To couple a rotor to a balancing machine, the operator opens this cover over the joint shaft, swinging it back by 180 degrees. It closes on a fixed tray 230 mm long and 130 mm wide, whose rim is the datum: the hinge's axis lies at rim height, 3.5 mm behind the tray, a 3 mm seal on the front rim is to be squeezed by 0.4 mm, and the shaft's axis runs 5 mm below the rim, with parts up to 100 mm across. In front it carries two catch plates, centred 62 and 168 mm from the headstock end, each with two M4 screws 14 mm apart and 14.5 mm above the rim, whose position must be adjustable, and inside the front a lock's tongue on a 36 x 18 mm pad, 132 mm along and 22 mm up; 30 a year.

What matters is how the two long edges meet the tray. At the back the lid comes down to the rim, where the hinge holds it. In front it ends 2.6 mm higher, which is the seal's height once squeezed by 0.4 mm; with both sides equally long, the front would crush the seal.

Two bends in 2 mm DC01 make the whole shape, a channel 230 mm long, 130 mm wide and 66 mm high. The ends stay open for the shaft. The roof's underside is 69 mm above the shaft's axis, 19 mm clear of the largest turning part.

The hinge leaf and the tongue's pad are welded on, and the lid is then powder coated. The catch plates are screwed, because the latches have to be set: four holes of 4.5 mm give the M4 screws 0.25 mm of play to each side.

The model, in FreeCAD:

```python
"""Guard lid."""

import FreeCAD as App
import Part
from FreeCAD import Vector

Y = Vector(0, 1, 0)
BOTH = (-1, 1)
CLEAR = {3: 3.4, 4: 4.5, 5: 5.5, 6: 6.6, 8: 9, 10: 11, 12: 13.5, 16: 17.5, 20: 22}  # clearance holes, ISO 273
GUARD_X, GUARD_L, GUARD_W, GUARD_Z, GUARD_T = 590, 230, 130, (1147, 1220, 1286), 2
GUARD_LATCH_X, GUARD_LATCH_Z = (62, 168), 1200
GUARD_SEAL = 3
LATCH_XB = 28  # bail's outer end, from the lever's pivot
LATCH_BAIL_T = 3  # the bail's wire
KEEPER_HX = 9.5  # screw holes behind the bearing line
KEEPER_PITCH = 14  # between the two screw holes
KEEPER_Z = GUARD_LATCH_Z + LATCH_XB - LATCH_BAIL_T
KEEPER_SCREWS = [(GUARD_X + x + s * KEEPER_PITCH / 2, KEEPER_Z + KEEPER_HX) for x in GUARD_LATCH_X for s in BOTH]


def rounded(width, height, radius):
    """A block as long as the lid, centred on y = 0, with its two long top edges rounded."""
    block = Part.makeBox(GUARD_L, width, height, Vector(0, -width / 2, 0))
    edges = [e for e in block.Edges
             if e.CenterOfMass.z > height - 0.01 and abs(e.CenterOfMass.x - GUARD_L / 2) < 0.01]
    return block.makeFillet(radius, edges)


high = GUARD_Z[2] - GUARD_Z[1]

# Sheet bent at right angles, inside radius GUARD_T
lid = rounded(GUARD_W, high, 2 * GUARD_T).cut(rounded(GUARD_W - 2 * GUARD_T, high - GUARD_T, GUARD_T))

# The latch side stops short of the rim, and squeezes the seal by 0.4
lid = lid.cut(Part.makeBox(GUARD_L, GUARD_W / 2, GUARD_SEAL - 0.4, Vector(0, -GUARD_W / 2, 0)))

holes = [Part.makeCylinder(CLEAR[4] / 2, GUARD_T, Vector(x - GUARD_X, -GUARD_W / 2, z - GUARD_Z[1]), Y)
         for x, z in KEEPER_SCREWS]  # their play sets the latches
lid = lid.cut(holes)

result = lid.removeSplitter()
Part.show(result)
```
